On the inner side of the right knee of a leg support, the wearer turns this part to choose standing, half-sitting or free. 300 a year.

Distances are from the knee axis.

- It turns on a hub 11.94 mm in diameter, between the knee's steel cheek and an 18 mm cap, 3.8 mm thick. Cheek and cap are 5.9 mm apart.
- It moves a stop block by a pin with a 5.2 mm head that stands 3.4 mm out of the cheek, below the axis. The head must be held out to at least 15, 20.5 and 26 mm for standing, half-sitting and free. It must always be free to go further out, to 26 mm. A spring pushes it inward with up to about 7 N.
- The settings are 50 degrees apart, with the thumb button pointing back, up and forward.
- Button: 5.9 mm in diameter, 13 mm long, its outer end at 34 mm, with an 8 mm long spring behind it. It carries a 3 mm cross pin at 26.5 mm, which locks in the cheek and must move 2.8 mm inward.
- Worn between the legs; brushed, sweaty.

The dial is a 62 mm disc, 9 mm thick, milled from 7075 and anodised. At 300 a year a mould would not pay, and bore and cam can be cut in one holding, so they stay true to each other.

The cam is a pocket 3.5 mm deep in the back. Its inner wall rises 5.5 mm per 50 degree click and only pushes the pin outward. The outer wall leaves the pin free to 26.3 mm in every setting, so the dial can be turned while the block is still held out. The spring's 7 N on this slope, 6.3 mm per radian, asks for about 0.04 N m of hand torque. Friction of the head on the cam, at a coefficient of 0.15 and 26 mm from the axis, adds up to 0.03 N m. That makes about 0.07 N m, still easy for a hand on a 62 mm dial.

Opposite the cam, a 6 mm bore runs in from the rim for button and spring. A slot 5.8 mm long opens it to the back, and gives the cross pin its 2.8 mm stroke.

A 19 mm recess, 3.4 mm deep, takes the cap nearly flush. Thirty shallow flutes give grip, and the front edge is rounded 2 mm where it brushes the other leg.

CAD program (build123d, mm):

```python
"""Right mode dial. Its cam runs the other way round, so on both legs the button points forward for free and backward for standing."""

import math
from build123d import *

DRILL_POINT = math.tan(math.radians(31))  # depth over radius of a 118 degree point
BAR_T = 6
KNEE_R = 34
CHEEK_T = 3
WASHER_T = 0.5
END_PLAY = 0.2
CHEEK_X = (BAR_T + END_PLAY) / 2 + WASHER_T
CHEEK_FACE = CHEEK_X + CHEEK_T
HUB_D = 12
MODE_STEP = 5.5
CAM_R = 15
CAM_HEAD_D = 5.2
CAM_DEPTH = 3.5
CAM_PLAY = 0.3
CAM_OVERRUN = 3
DIAL_R, DIAL_T, DIAL_EDGE, DIAL_CLICK = 31, 9, 2, 50
DIAL_BACK = -CHEEK_FACE - 0.2
FLUTES, FLUTE_D, FLUTE_DEPTH = 30, 5, 0.8
DETENT_R = 26.5
DETENT_STROKE = 2.8
DETENT_PIN_D = 3
DETENT_NOTCH_W = 3.2
DETENT_BORE, DETENT_L, DETENT_SEAT, DETENT_X = 6, 13, 13, DIAL_BACK - 4.2
DETENT_SPRING = {"wire": 0.5, "outer": 5.5, "active_coils": 5, "free_length": 11.5, "fitted_length": KNEE_R - DETENT_L - DETENT_SEAT}
CAP_RECESS_D = 19
CAP_RECESS = 3.4


def turned(u, v, angle):
    c, s = math.cos(math.radians(angle)), math.sin(math.radians(angle))
    return (u * c - v * s, u * s + v * c)


def side(x):
    return Plane.YZ.offset(x)


def on_side(x, spots, way):
    """Places at spots (y, z) of a face that looks along way * x."""
    return [Plane((x, y, z), (0, 0, 1), (way, 0, 0)).location for y, z in spots]


def pocket_depth(diameter, seat, spring):
    """Of the drill's full diameter, where a spring seats on its cone at that depth."""
    return seat - (diameter - spring["outer"]) / 2 * DRILL_POINT


def spring_pocket(diameter, seat, spring):
    """The room of a drilled pocket for a spring, down from z = 0."""
    depth = pocket_depth(diameter, seat, spring)
    with BuildPart() as hole:
        with BuildSketch(Plane.XZ):
            Polygon((0, 0), (0, -depth - diameter / 2 * DRILL_POINT), (diameter / 2, -depth), (diameter / 2, 0), align=None)
        revolve(axis=Axis.Z)
    return hole.part


CLICKS = [k * DIAL_CLICK for k in (-1, 0, 1)]


def detent_slot(spare=0):
    """The room for the detent pin's stroke."""
    with BuildSketch() as slot:
        with Locations((0, DETENT_R - DETENT_STROKE / 2)):
            SlotOverall(DETENT_STROKE + DETENT_PIN_D + 2 * spare, DETENT_NOTCH_W, rotation=90)
    return slot.sketch


FLUTE_R = DIAL_R + FLUTE_D / 2 - FLUTE_DEPTH
DETENT_MOUTH = Pos(DETENT_X, 0, DIAL_R)


def cam_pocket():
    """Its inner wall is the cam, which only withdraws the block. Outward the pin is free, so a mode can be chosen with the knee bent."""
    free, end = CAM_R + 2 * MODE_STEP, DIAL_CLICK + CAM_OVERRUN
    cam = [turned(0, -CAM_R - k * MODE_STEP, -angle) for k, angle in enumerate(CLICKS)]
    rim = [turned(0, -free - CAM_PLAY, angle) for angle in (-end, 0, end)]
    with BuildSketch() as pocket:
        with BuildLine():
            ThreePointArc(*cam)
            Polyline(cam[-1], turned(0, -free, -end), rim[0])
            ThreePointArc(*rim)
            Polyline(rim[-1], turned(0, -CAM_R, end), cam[0])
        make_face()
        offset(amount=CAM_HEAD_D / 2)
    return pocket.sketch


def make_left_mode_dial():
    """Drawn at its middle click."""
    with BuildPart() as dial:
        with BuildSketch(side(DIAL_BACK)):
            Circle(DIAL_R)
        extrude(amount=-DIAL_T)
        fillet(dial.edges().group_by(Axis.X)[0], DIAL_EDGE)
        with BuildSketch(side(DIAL_BACK)):
            with PolarLocations(FLUTE_R, FLUTES):
                Circle(FLUTE_D / 2)
        extrude(amount=-DIAL_T, mode=Mode.SUBTRACT)
        with BuildSketch(side(DIAL_BACK)):
            add(cam_pocket())
        extrude(amount=-CAM_DEPTH, mode=Mode.SUBTRACT)
        with BuildSketch(side(DIAL_BACK)):
            add(detent_slot())
        extrude(amount=DETENT_X - DIAL_BACK, mode=Mode.SUBTRACT)
        add(DETENT_MOUTH * spring_pocket(DETENT_BORE, DIAL_R - DETENT_SEAT, DETENT_SPRING), mode=Mode.SUBTRACT)
        with Locations(*on_side(DIAL_BACK - DIAL_T, [(0, 0)], -1)):
            CounterBoreHole(HUB_D / 2, CAP_RECESS_D / 2, CAP_RECESS)
    return dial.part


piece = make_left_mode_dial()

with BuildPart() as mirrored:
    add(piece)
    mirror(about=Plane.XZ, mode=Mode.REPLACE)

result = mirrored.part
```
